You have the slipping half of a servo's overload clutch. It is a gear wheel that normally turns with a ring under it, but rides up and slips when forced. z 0 is the ring's underside.

- Ring: 6.9 mm across, with 18 ramped face teeth at 40°, 0.2 mm of working lift, from radius 2.5 to 3.45, tips at z 0.84. Its 3.1 mm sleeve rises to z 2.3.
- Two disc springs, 7 mm across, 0.59 mm high together, sit between the wheel and a stop at z 2.3. They press with 13 to 17 N. They are stacked loose before the stop goes on.
- Driving pinion: 8 teeth, module 0.3, 20°, shift 0.5, 6.0 mm away. Ratio 31 to 8.
- Room: 5.15 mm radius, ceiling at z 2.52, another wheel's top at z -0.25.

It slips at 52 to 70 mN m, and must bear 87. Greased. 500,000 a year.

With 0.2 mm of lift under a ceiling at z 2.52, there is little height to spend. The wheel is therefore hollow on both sides. The ring sits in a 7.1 mm pocket below, the springs in one above, and a 0.83 mm web between them carries the face teeth.

It is moulded in glass-filled PA6, which is stiff and strong enough for a rim only 0.74 mm thick under the tooth roots. One mould half forms gear teeth, face teeth and bore together, so they run true to each other.

There are 31 teeth, 9.93 mm over the tips, thinned by 0.05 mm for backlash. The face is 1.95 mm. Three lugs on the rim add 0.2 mm and keep the loose upper spring centred until its stop is fitted; the gates lie between them. Raised by a slip, the lugs reach z 2.35 and still clear the ceiling. The 3.16 mm bore slides on the sleeve with 0.06 mm of play.

CAD program (CadQuery, mm):

```python
"""Third wheel."""

import math
import cadquery as cq

SMALL_LEAD_IN = 0.15
CENTRES = 6
STAGE_3 = (0.3, 8, 31, CENTRES)
PRESSURE_ANGLE, SHIFT = 20, 0.5  # the pinions' profile shift; each wheel's follows from its centres
TIP_CLEARANCE = 0.2
MOULDED_BACKLASH = 0.05
SEAT_PLAY = 0.06
GEAR_3_FACE = 1.95
CLUTCH_HIGH = 2.3
GATES = 3
RING_R, RING_PLATE, SLEEVE_D, POCKET_R = 3.45, 0.6, 3.1, 3.55
DOGS, DOG_FROM, DOG_RAMP, DOG_LIFT, DOG_GAP = 18, 2.5, 40, 0.2, 0.04  # the ramps are helical, with DOG_RAMP at their mean radius
SPRING_THICK = 0.15
SPRING_CONE = 0.23
SPRING_PRELOAD = 0.085
SPRING_FITTED = SPRING_THICK + SPRING_CONE - SPRING_PRELOAD
LUG_THICK, LUG_HIGH, LUG_ARC = 0.6, 0.2, 60  # on the wheel's rim, between its gates


def level(z):
    return cq.Workplane("XY", origin=(0, 0, z))


def polar(radius, angle):
    return radius * math.cos(angle), radius * math.sin(angle)


def wheel_tip(stage):
    module, teeth, _, centres = stage
    return round(2 * centres - module * (teeth + 2 * (SHIFT - 1.25 + TIP_CLEARANCE)), 2)


def wheel_shift(stage):
    module, pinion, wheel, centres = stage
    pressure = math.radians(PRESSURE_ANGLE)
    working = math.acos(module * (pinion + wheel) / 2 * math.cos(pressure) / centres)
    return round((math.tan(working) - working - math.tan(pressure) + pressure) * (pinion + wheel) / (2 * math.tan(pressure)) - SHIFT, 2)


def gear_outline(module, teeth, shift, tip_d, z, backlash=0):
    """Involute teeth with round roots, at height z; the first tooth points along +x."""
    pressure = math.radians(PRESSURE_ANGLE)
    pitch_r, tip_r = module * teeth / 2, tip_d / 2
    base_r, root_r = pitch_r * math.cos(pressure), pitch_r - module * (1.25 - shift)
    thickness = module * (math.pi / 2 + 2 * shift * math.tan(pressure)) - backlash

    def half_angle(radius):
        roll = math.acos(min(base_r / radius, 1))
        return thickness / (2 * pitch_r) + math.tan(pressure) - pressure - math.tan(roll) + roll

    foot_r = root_r + module * (0.25 if teeth < 17 else 0.5)
    radii = [foot_r + (tip_r - foot_r) * k / 4 for k in range(5)]
    pitch = 2 * math.pi / teeth
    outline = level(z).moveTo(*polar(foot_r, -half_angle(foot_r)))
    for k in range(teeth):
        middle = k * pitch
        rising = [polar(r, middle - half_angle(r)) for r in radii]
        falling = [polar(r, middle + half_angle(r)) for r in reversed(radii)]
        outline = (
            outline.spline(rising[1:], includeCurrent=True)
            .threePointArc(polar(tip_r, middle), falling[0])
            .spline(falling[1:], includeCurrent=True)
            .threePointArc(polar(root_r, middle + pitch / 2), polar(foot_r, middle + pitch - half_angle(foot_r)))
        )
    return outline.close()


def wheel_outline(stage, backlash=MOULDED_BACKLASH):
    return gear_outline(stage[0], stage[2], wheel_shift(stage), wheel_tip(stage), 0, backlash=backlash)


def dog_groove(way):
    """A groove between the clutch's face teeth, along +x: the ring's opens upward (way 1), the wheel's downward (-1)."""
    middle, rise = RING_PLATE + DOG_GAP + DOG_LIFT / 2, DOG_LIFT / 2 + DOG_GAP
    mid_angle, run = math.pi / (2 * DOGS), rise / math.tan(math.radians(DOG_RAMP)) / ((DOG_FROM + RING_R) / 2)
    corners = [(-mid_angle + run, -rise), (mid_angle - run, -rise), (mid_angle + run, rise), (-mid_angle - run, rise)]

    def section(x):
        return [(way * x * math.tan(angle), middle + way * height) for angle, height in corners]

    inner, outer = DOG_FROM - 2 * DOG_GAP, POCKET_R + DOG_GAP
    return (
        cq.Workplane("YZ", origin=(inner, 0, 0))
        .polyline(section(inner)).close()
        .workplane(offset=outer - inner)
        .polyline(section(outer)).close()
        .loft(ruled=True)
    )


tips, web_low, web_top = RING_PLATE + DOG_GAP, RING_PLATE + 2 * DOG_GAP + DOG_LIFT, CLUTCH_HIGH - 2 * SPRING_FITTED
wheel = wheel_outline(STAGE_3).extrude(GEAR_3_FACE)

# Pocket for the ring, with the face teeth on its floor
groove = dog_groove(-1).val()
grooves = level(0).polarArray(0, 180 / DOGS, 360, DOGS).eachpoint(lambda loc: groove.moved(loc))
pocket = (
    level(0).circle(POCKET_R).extrude(web_low)
    .intersect(grooves)
    .union(level(0).circle(POCKET_R).extrude(tips))
    .union(level(0).circle(DOG_FROM).extrude(web_low))
)
wheel = wheel.cut(pocket)

# Pocket for the springs, and lugs that centre the upper one until its stop is fitted
wheel = wheel.cut(level(web_top).circle(POCKET_R).extrude(GEAR_3_FACE - web_top))
lugs = level(GEAR_3_FACE).circle(POCKET_R + LUG_THICK).circle(POCKET_R).extrude(LUG_HIGH)
opening = math.radians(180 / GATES - LUG_ARC / 2)
gate = (
    level(GEAR_3_FACE)
    .polyline([(0, 0), polar(CENTRES, -opening), polar(CENTRES, opening)]).close()
    .extrude(LUG_HIGH)
)
for k in range(GATES):
    lugs = lugs.cut(gate.rotate((0, 0, 0), (0, 0, 1), k * 360 / GATES))
wheel = wheel.union(lugs)

# Bore for the sleeve, with its lead-in
wheel = wheel.cut(level(0).circle((SLEEVE_D + SEAT_PLAY) / 2).extrude(GEAR_3_FACE))
wheel = wheel.edges(cq.selectors.NearestToPointSelector((0, 0, web_low))).chamfer(SMALL_LEAD_IN)

result = wheel
```
